Top plate of a small four-wheel robot car. Datum: midway between the axles, x across, nose toward -y.
- Stands on six M3 posts at (±53, -85), (±56, 0) and (±56, 81.5).
- Wheels 67 across and 27 wide, centred at (±64, ±41.5), rise past it. The same outline must serve the car's lower plate, where the wheels are 62 long.
- Carries, on M3 screws:
  - controller at (-37.6, 5), (-37.6, -23) and (14.4, 10.1)
  - battery box at x -25.5 and 14.5, y 64.6 and 89.2
  - servo plate at x -18, y -105.5, -90 and -74.5
- A servo body of 12.2 x 22.8 hangs through at (1, -90), with 4 mm screw heads 28 apart along y.
- Plugs up to 17.3 wide pass up at (0, -56.5).
- A hand presses with 50 N at (0, 35).
- Must ship flat; room 260 x 175.
- 40,000 a year.

Everything here is a hole or an edge in one plane, so I laser-cut the deck from 4 mm acrylic.

The waist is 94 wide, 3.5 inside the tyres. Each notch is 72.5 long, so a whole 67 wheel passes and one outline serves both plates. The middle posts stand beyond the waist, so a 9 mm tab reaches out to each.

About 28 N of the hand's load goes to the middle posts: 14 N x 56 mm = 800 N mm. Even a strip as narrow as the tab (24 mm³) would see only 33 MPa, about half of acrylic's strength. Notch corners are rounded to R1, because acrylic cracks from sharp ones.

The servo's opening is 14.2 x 25.8, with a 5 mm slot through it for the screw heads. The front cable hole is 19.5, which passes the widest plug. A second one lies toward the tail. M3 holes are 3.4.

CAD program (CadQuery, mm):

```python
"""Upper deck."""

import cadquery as cq

M3_HOLE = 3.4
DECK_T = 4
WAIST = 94
DECK_W = 133
NOTCH_Y = 77
NOSE_Y, TAIL_Y = -118.5, 114.5
TAB_W = 9
TIP_R, NOTCH_R = 1.2, 1
CABLE_HOLE = 19.5
CABLE_HOLES = [(0, -56.5), (0, 58)]
POSTS = [(side * x, y) for x, y in ((53, -85), (56, 0), (56, 81.5)) for side in (-1, 1)]
SERVO_L = 22.8
SERVO_W = 12.2
SERVO_MID = SERVO_W / 2 - SERVO_L / 2
EAR_PITCH = 28
PAN_X, PAN_Y = 1, -84.7
PLATE_SCREWS = [(-19, SERVO_MID + k * 15.5) for k in (-1, 0, 1)]
UNO_AT = (28.4, 12.6)
UNO_SCREWS = [(66.04, 7.62), (66.04, 35.56), (13.97, 2.54)]
BOX_AT = (2, 78.2)
BOX_SCREWS = [(x, y) for x in (-27.5, 12.5) for y in (-13.6, 11)]


def uno_xy(x, y):
    return UNO_AT[0] - x, UNO_AT[1] - y


def deck_end(end, y):
    return (
        cq.Workplane("XY")
        .moveTo(-DECK_W / 2, end * NOTCH_Y)
        .threePointArc((0, y), (DECK_W / 2, end * NOTCH_Y))
        .close()
        .extrude(DECK_T)
        .edges("|Z")
        .fillet(TIP_R)
    )


deck = (
    cq.Workplane("XY")
    .rect(WAIST, 2 * NOTCH_Y + 2)
    .extrude(DECK_T)
    .union(deck_end(-1, NOSE_Y))
    .union(deck_end(1, TAIL_Y))
    .union(cq.Workplane("XY").slot2D(DECK_W - 1, TAB_W).extrude(DECK_T))
    .edges("|Z")
    .filter(lambda e: abs(abs(e.Center().x) - WAIST / 2) < 0.01)
    .fillet(NOTCH_R)
)

cable_holes = cq.Workplane("XY").pushPoints(CABLE_HOLES).circle(CABLE_HOLE / 2).extrude(DECK_T)
screw_holes = (
    cq.Workplane("XY")
    .pushPoints(
        POSTS
        + [uno_xy(*hole) for hole in UNO_SCREWS]
        + [(x + BOX_AT[0], y + BOX_AT[1]) for x, y in BOX_SCREWS]
        + [(x + PAN_X, y + PAN_Y) for x, y in PLATE_SCREWS]
    )
    .circle(M3_HOLE / 2)
    .extrude(DECK_T)
)

# opening for the servo and the heads of its screws
servo_opening = (
    cq.Workplane("XY")
    .rect(SERVO_W + 2, SERVO_L + 3)
    .extrude(DECK_T)
    .edges("|Z")
    .fillet(1)
    .union(cq.Workplane("XY").slot2D(EAR_PITCH + 1 + 5, 5, 90).extrude(DECK_T))
    .translate((PAN_X, PAN_Y + SERVO_MID, 0))
)

result = deck.cut(cable_holes).cut(screw_holes).cut(servo_opening)
```
